Close the back of a table's electrics space, from the top strip's underside, 3 mm down, to the bottom sheet's, 100 mm down. Zero is the middle of the top. The strip's rim lies at x = ±390 mm and y = 410 mm, with 100 mm corners. The wall starts at y = 240 on side walls whose outer faces are at x = ±387, with M4 screws at y = 280. Four stays touch its inside at y = 407, x = ±92 and ±276. All these screws lie 36 and 80 mm down. It carries a C14 inlet (cut-out 27.5 × 47.5 mm, M3 screws 40 mm apart) and an M4 earth stud, and vents a 200 W supply. IP20 applies; 100 a year.

Mains enters here, so the wall should be metal and earthed. Aluminium 5052-H32 rolls without cracking, and 2 mm is stiff enough with stays 184 mm apart.

All openings are cut by laser in the flat blank, and the two corners are then rolled to 97 mm inside radius. No press tool is needed. The outer face stays 1 mm inside the strip's rim.

The inlet sits at x = 205 mm with the earth stud 55 mm beside it, so the incoming earth lead is short. The stud's seat is masked when the wall is painted. Twelve upright slots, 40 × 4 mm, lie between two stays at the other side. They give about 19 cm² for air, and at 4 mm keep fingers out.

The model, in CadQuery:

```python
"""Rear wall."""

import cadquery as cq

CLEAR = {3: 3.4, 4: 4.5, 5: 5.5, 6: 6.6, 8: 9, 10: 11}
EARTH_STUD_D = 4
DECK_W, DECK_H = 780, 100
FIELD_V = 240
REAR_V, REAR_R = 410, 100
STRIP_T = 3
SKIRT_T = 3
PLY_U = DECK_W / 2 - SKIRT_T
WALL_T = 2
SKIRT_SCREW_V, SKIRT_SCREW_W = 280, (-36, -80)
PANEL_W = -55
INLET_U = 205
EARTH_U = 150
WALL_INSIDE = REAR_V - SKIRT_T  # of the rear wall
STAY_U = (-276, -92, 92, 276)
VENT_L, VENT_W, VENT_PITCH, WALL_VENTS = 40, 4, 12, 12

IEC_INLET_SWITCH_CUT_W = 27.5  # cut-out width
IEC_INLET_SWITCH_CUT_H = 47.5  # cut-out height
IEC_INLET_SWITCH_SCREWS = [-20, 20]  # screws from the middle, along x

outer_u, outer_v = PLY_U + WALL_T, WALL_INSIDE + WALL_T
bend_u, bend_v = DECK_W / 2 - REAR_R, REAR_V - REAR_R  # centres of the corner bends

# bent sheet: outer face from right to left, then back along the inner face
wall = (
    cq.Workplane("XY", origin=(0, 0, -DECK_H))
    .moveTo(outer_u, FIELD_V)
    .lineTo(outer_u, bend_v)
    .tangentArcPoint((bend_u, outer_v), relative=False)
    .lineTo(-bend_u, outer_v)
    .tangentArcPoint((-outer_u, bend_v), relative=False)
    .lineTo(-outer_u, FIELD_V)
    .lineTo(-PLY_U, FIELD_V)
    .lineTo(-PLY_U, bend_v)
    .tangentArcPoint((-bend_u, WALL_INSIDE), relative=False)
    .lineTo(bend_u, WALL_INSIDE)
    .tangentArcPoint((PLY_U, bend_v), relative=False)
    .lineTo(PLY_U, FIELD_V)
    .close()
    .extrude(DECK_H - STRIP_T)
)

# skirt screws, through both sides
skirt_screws = (
    cq.Workplane("YZ")
    .pushPoints([(SKIRT_SCREW_V, w) for w in SKIRT_SCREW_W])
    .circle(CLEAR[4] / 2)
    .extrude(DECK_W / 2, both=True)
)

# IEC 60320 C14 inlet
inlet = (
    cq.Workplane("XZ", origin=(INLET_U, WALL_INSIDE, PANEL_W))
    .rect(IEC_INLET_SWITCH_CUT_W, IEC_INLET_SWITCH_CUT_H)
    .extrude(-WALL_T)
    .edges("|Y")
    .fillet(0.5)
)
inlet_screws = (
    cq.Workplane("XZ", origin=(INLET_U, WALL_INSIDE, PANEL_W))
    .pushPoints([(x, 0) for x in IEC_INLET_SWITCH_SCREWS])
    .circle(CLEAR[3] / 2)
    .extrude(-WALL_T)
)

earth_stud = (
    cq.Workplane("XZ", origin=(EARTH_U, WALL_INSIDE, PANEL_W))
    .circle(EARTH_STUD_D / 2)
    .extrude(-WALL_T)
)

stay_screws = (
    cq.Workplane("XZ", origin=(0, WALL_INSIDE, 0))
    .pushPoints([(u, w) for u in STAY_U for w in SKIRT_SCREW_W])
    .circle(CLEAR[4] / 2)
    .extrude(-WALL_T)
)

vents = (
    cq.Workplane("XZ", origin=(sum(STAY_U[:2]) / 2, WALL_INSIDE, PANEL_W))
    .rarray(VENT_PITCH, 1, WALL_VENTS, 1)
    .slot2D(VENT_L, VENT_W, 90)
    .extrude(-WALL_T)
)

result = (
    wall.cut(skirt_screws)
    .cut(inlet)
    .cut(inlet_screws)
    .cut(earth_stud)
    .cut(stay_screws)
    .cut(vents)
)
```
